An engine bay's roof has an opening 960 wide, and this removable lid bridges it between two air grilles. It also carries the engine's air intake.

Datum: the lid's middle; x across the vehicle, y along it.

- Flat roof to stand on: from x = ±480 to ±570.
- The neighbouring grilles leave 332 free along y.
- M10 threads in the roof at (±515, ±139).
- Intake cap at (150, 0): spigot 178 diameter, flange 280, three M8 screws on a 250 circle. A duct of 180 diameter joins from below.
- A fitter of 100 kg may step on it anywhere.
- It must resist fragments and weather, and come off with a spanner.

Volume: 10 a year.

A flat lid does everything asked, so it is laser-cut from 10 mm wear plate, the hull's fragment protection, and drilled and tapped in a jig.

At 1080 x 328 it laps 60 onto the roof at each end and leaves 2 to each grille. Four clearance holes of 11 match the roof's threads. The intake's hole is 180, one more on the radius than the cap's spigot, and its three M8 threads are tapped into the lid, so the cap can be changed without lifting it.

The weakest section runs through that hole, where 148 of width is left. With 981 N right there, on a span of 960, the moment is 981 x 330 x 630 / 960 = 212 Nm. Divided by 148 x 10² / 6 mm³, that is 86 MPa, far below what wear plate bears.

The lid weighs about 26 kg, so two people lift it.

The model, in build123d:

```python
"""Roof hatch."""

import math
from build123d import *

ARMOUR = 10  # doors, covers and upper hull
CLEAR = {3: 3.4, 4: 4.5, 6: 6.6, 8: 9, 10: 11, 12: 13.5, 16: 17.5, 20: 22}
HATCH_LAP = 50
ROOF_HATCH, ROOF_HATCH_Y = (1080, 328), 1308
INTAKE = (150, ROOF_HATCH_Y)
INTAKE_D = 180


def polar(r, degrees, centre=(0, 0)):
    return centre[0] + r * math.cos(math.radians(degrees)), centre[1] + r * math.sin(math.radians(degrees))


def circle_of(count, diameter, centre=(0, 0), start=0):
    return [polar(diameter / 2, start + 360 * k / count, centre) for k in range(count)]


def grid(width, height, centre=(0, 0), across=2, along=2):
    return [(centre[0] + width * (i / (across - 1) - 0.5), centre[1] + height * (j / (along - 1) - 0.5)) for i in range(across) for j in range(along)]


def holes(places, diameter):
    with Locations(*places):
        Circle(diameter / 2, mode=Mode.SUBTRACT)


def window(centre, width, height, radius, mode=Mode.SUBTRACT):
    with Locations(centre):
        RectangleRounded(width, height, radius, mode=mode)


def hatch_bolts(size, centre=(0, 0), along=3):
    return grid(size[0] - HATCH_LAP, size[1] - HATCH_LAP, centre, along=along)


def hatch(size, thickness, along=3, opening=None, more=(), thread=10):
    with BuildPart() as plate:
        with BuildSketch():
            RectangleRounded(*size, 15)
            holes(hatch_bolts(size, along=along), CLEAR[thread])
            if opening:
                window(*opening)
            for places, diameter in more:
                holes(places, diameter)
        extrude(amount=thickness)
    return plate.part


intake = (INTAKE[0], 0)

result = hatch(ROOF_HATCH, ARMOUR, 2, more=[([intake], INTAKE_D), (circle_of(3, 250, intake), 8)])
```
